- One sits on each end of a cross shaft in a toy dinosaur, and rocks a leg through a forked lever.
- Datum: the shaft axis, and the fixed or turning face next to the crank. Distances run outward from that face.
- The shaft is a 2.5 mm steel hexagon and ends at 3.4 mm. Its flats line up at both ends.
- The lever's fork lies from 5.0 to 8.0 mm and has a 3.2 mm slot. The pin must circle at 4.6 mm radius.
- The two legs must move a quarter turn apart.
- The body's wall is at 9.7 mm.
- On one side a motor's end face stands at 2.5 mm; its edge comes within 6.3 mm of the axis.
- A clutch limits the torque to 0.075 N·m. The shaft turns at 122 rpm.
- 200,000 a year.

With 0.075 N·m at 4.6 mm the pin sees 16 N when it pushes square to its arm. Plastic can carry that, so shaft seat, web and pin are one acetal moulding. At other angles a blocked leg loads the pin more, which must be tested. Acetal slides well in the lever's fork.

- **One shape for both ends:** the hexagon bore is turned 45 degrees from the arm. Turned over for the other end, the same piece points 90 degrees away. The hexagon also lets it sit 30 or 150 degrees away, so a jig must hold the quarter turn while the second crank is pressed on.
- **Seat:** the bore is 2.46 mm across flats and 3.2 mm deep, so it presses onto the shaft. The end is closed.
- **Pin:** 3 mm thick, with a tapered tip that finds the slot. The force acts about 1.9 mm from the web, so 16 N bends it with 16 × 1.9 / 2.65 = 11.5 MPa.
- **Web:** 2 mm thick. The tip reaches 6.6 mm from the axis, just past the motor's edge. There the inner face is stepped back by 0.8 mm, which leaves 0.9 mm to the motor before end play.

The mould parts through the web, and pin and bore draw in opposite directions.

CAD program (CadQuery, mm):

```python
"""Crank. The arm lies along x, and z runs outward from the hub's inner face, 0.2 mm beyond the brief's datum face.

CRANK_Z and HIP_LEVER_Z count from the toy's middle.
"""

import math
import cadquery as cq

KEYED_T = 3
HEX = 2.5
THROW = 4.6
LINK_PIN = 3
PHASE = {1: 55, -1: 145}
HIP_LEVER_Z = 27.3
CRANK_Z = 22.5
RELIEF_X, RELIEF = 5.3, 0.8  # the tip of the crank's web is stepped back to pass the motor's end


def belt(r0, r1, length):
    """The outline that a belt takes round a circle at the origin and another at length along x."""
    angle = math.acos((r0 - r1) / length)
    c, s = math.cos(angle), math.sin(angle)
    return (
        cq.Workplane("XY")
        .moveTo(r0 * c, r0 * s)
        .threePointArc((-r0, 0), (r0 * c, -r0 * s))
        .lineTo(length + r1 * c, -r1 * s)
        .threePointArc((length + r1, 0), (length + r1 * c, r1 * s))
        .close()
    )


SHAFT_END = CRANK_Z + 3.2

top = HIP_LEVER_Z - CRANK_Z - 0.4

hub = cq.Workplane("XY").circle(5.6 / 2).extrude(top - 1.2)
web = belt(3, 2, THROW).extrude(2).translate((0, 0, top - 2))
relief = cq.Workplane("XY").box(2 * THROW - RELIEF_X, 6, top - 2 + RELIEF, centered=False).translate((RELIEF_X, -3, 0))
pin = (
    cq.Workplane("XZ", origin=(THROW, 0, 0))
    .polyline([
        (0, top - 1),
        (LINK_PIN / 2, top - 1),
        (LINK_PIN / 2, top + KEYED_T),
        (LINK_PIN / 2 - 0.6, top + KEYED_T + 1),
        (0, top + KEYED_T + 1),
    ])
    .close()
    .revolve(360, (0, 0), (0, 1))
)
hex_bore = (
    cq.Workplane("XY", origin=(0, 0, -1))
    .polygon(6, 2 * (HEX - 0.04) / math.sqrt(3))
    .extrude(SHAFT_END - CRANK_Z + 1)
    .rotate((0, 0, 0), (0, 0, 1), (PHASE[-1] - PHASE[1]) / 2)
)

result = hub.union(web).cut(relief).union(pin).cut(hex_bore)
```
